A 36 V motor in a closed housing takes 125 W and gives 90 W. This part moves air between the housing's side slots and its end grille to carry off the other 35 W.

- It sits on the motor's rear shaft: 5 mm diameter with a flat 0.5 mm deep. The flat begins at a step, which locates the part, and a push-on washer holds it from behind.
- Room: 55 mm across, and 11 mm along the shaft from the step.
- Speed: 7,000 rpm. The motor may shift 1.5 mm either way when its belt is tightened.
- Air carries lint.
- It must come off by hand once the washer is removed.

150 a year, with no money for a mould.

For a 15 K rise, 35 W needs 35 / (1.2 x 1,005 x 15) = 1.9 litres of air a second. The blades sweep about 1,580 mm², so the air need only move at 1.2 m/s. A simple axial fan may give that, but the slots and grille resist it, so the flow is still to be measured.

Nine flat blades, 1.4 mm thick and set at 50°, stand on a 14 mm hub. They sweep about 47 mm, which leaves nearly 4 mm all round in the 55 mm room, more than the belt adjustment uses. The hub is 8 mm long.

The bore is a D, 0.2 mm over the shaft, so the flat drives it and it slides off by hand.

PA12 sintered from powder makes hub, blades and D-bore at once. At 7,000 rpm the pull at the blades' roots is only about 0.1 MPa.

CAD program (build123d, mm):

```python
"""Motor fan."""

from build123d import *

LOW = (Align.CENTER, Align.CENTER, Align.MIN)
FLAT = 0.5
MOTOR_SHAFT = 5
FAN_D = 48
FAN_W = 8
FAN_BLADES = 9
FAN_PLAY = 0.2


def motor_shaft_section(d=MOTOR_SHAFT):
    with BuildSketch() as section:
        Circle(d / 2)
        with Locations((0, FLAT - d / 2)):
            Rectangle(d, d, align=(Align.CENTER, Align.MAX), mode=Mode.SUBTRACT)
    return section.face()


with BuildPart() as fan:
    Cylinder(7, FAN_W, align=LOW)
    with Locations(*[Rot(0, 0, 360 / FAN_BLADES * k) * Pos(6, 0, FAN_W / 2) * Rot(50, 0, 0) for k in range(FAN_BLADES)]):
        Box(FAN_D / 2 - 6.5, FAN_W, 1.4, align=(Align.MIN, Align.CENTER, Align.CENTER))
    extrude(motor_shaft_section(MOTOR_SHAFT + FAN_PLAY), amount=FAN_W, mode=Mode.SUBTRACT)

result = fan.part
```
